Please design the metering piston of a 2–20 µL air-displacement pipette. It must sweep 21.1 µL in 10 mm, and the pipette may be only 1% out at 20 µL.

Heights are from the middle of the piston's seal, with the piston at rest and set to 20 µL. The seal is a greased FKM O-ring, 1.5 × 1 mm, in a gland 3.28 mm across; it wants 10 to 20% squeeze. The bores beside it are 1.84 mm. Below, an air channel at least 3.1 mm wide reaches down to -30 mm.

A PVDF head will be moulded round the piston's upper part. It starts at 18.2 mm, and its spring flange lies at 39.5 to 41 mm.

The piston moves down 12.5 mm. When the pipette is opened for cleaning, a spring lifts it 14.5 mm, and it must stay in its seal. Stops take the thumb's force, so it carries only seal friction, about 0.6 N by estimate.

It meets reagent vapour and 121 °C steam. We build 100,000 a year.

Sweeping 21.1 µL in 10 mm takes an area of 2.11 mm², which is a diameter of 1.64 mm. In the 3.28 mm gland that leaves 0.82 mm for the 1 mm cord, an 18% squeeze.

Volume follows the diameter squared, so 1% is only 0.008 mm of diameter. I therefore cut the piston from bar and grind it, which also gives the seal a smooth surface. Stainless 316, passivated, stands the vapour and steam.

The lower end is 17 mm below the seal at rest. After the 14.5 mm lift it is still 2.5 mm below the seal's middle. It tapers toward 1.24 mm over 0.7 mm, to enter the fitted ring's opening of about 1.28 mm. But in the 1.84 mm bore the piston can sit 0.1 mm off centre, and a sharp end would then overlap the ring by 0.08 mm and could cut it. I therefore round the end's edge to a 0.2 mm radius. The flat that remains is 0.94 mm across and, even off centre, stays 0.07 mm inside the opening, so the ring meets only the rounding.

At the top the piston runs 0.5 mm past the head's spring flange, which makes it 58.5 mm long with 23.3 mm inside the head. A groove there, 2 mm long and 0.15 mm deep, fills with PVDF and keeps the head from sliding off.

The part in build123d (millimetres):

```python
"""Piston. X runs up from its lower end, which at rest lies 17 mm below the middle of the seal."""

from build123d import *

PISTON_D = 1.64
PISTON_LENGTH = 58.5
PISTON_R = PISTON_D / 2
# (x, radius), with the lower end's edge rounded to spare the seal
PISTON_PROFILE = [(0, PISTON_R - 0.2, 0.2), (0.7, PISTON_R), (48, PISTON_R), (48, PISTON_R - 0.15), (50, PISTON_R - 0.15), (50, PISTON_R), (PISTON_LENGTH, PISTON_R)]


def outline(*corners):
    """A flat outline through corners (u, v), or (u, v, radius) where they are rounded."""
    with BuildSketch() as flat:
        Polygon(*[c[:2] for c in corners], align=None)
        for u, v, radius in [c for c in corners if len(c) == 3]:
            fillet(flat.vertices().sort_by_distance((u, v))[0], radius)
    return flat.sketch


def turned(*corners, mode=Mode.ADD):
    """Revolves an outline of (x, radius) about X."""
    return revolve(outline(*corners), Axis.X, mode=mode)


with BuildPart() as piston:
    turned((0, 0), *PISTON_PROFILE, (PISTON_LENGTH, 0))

result = piston.part
```
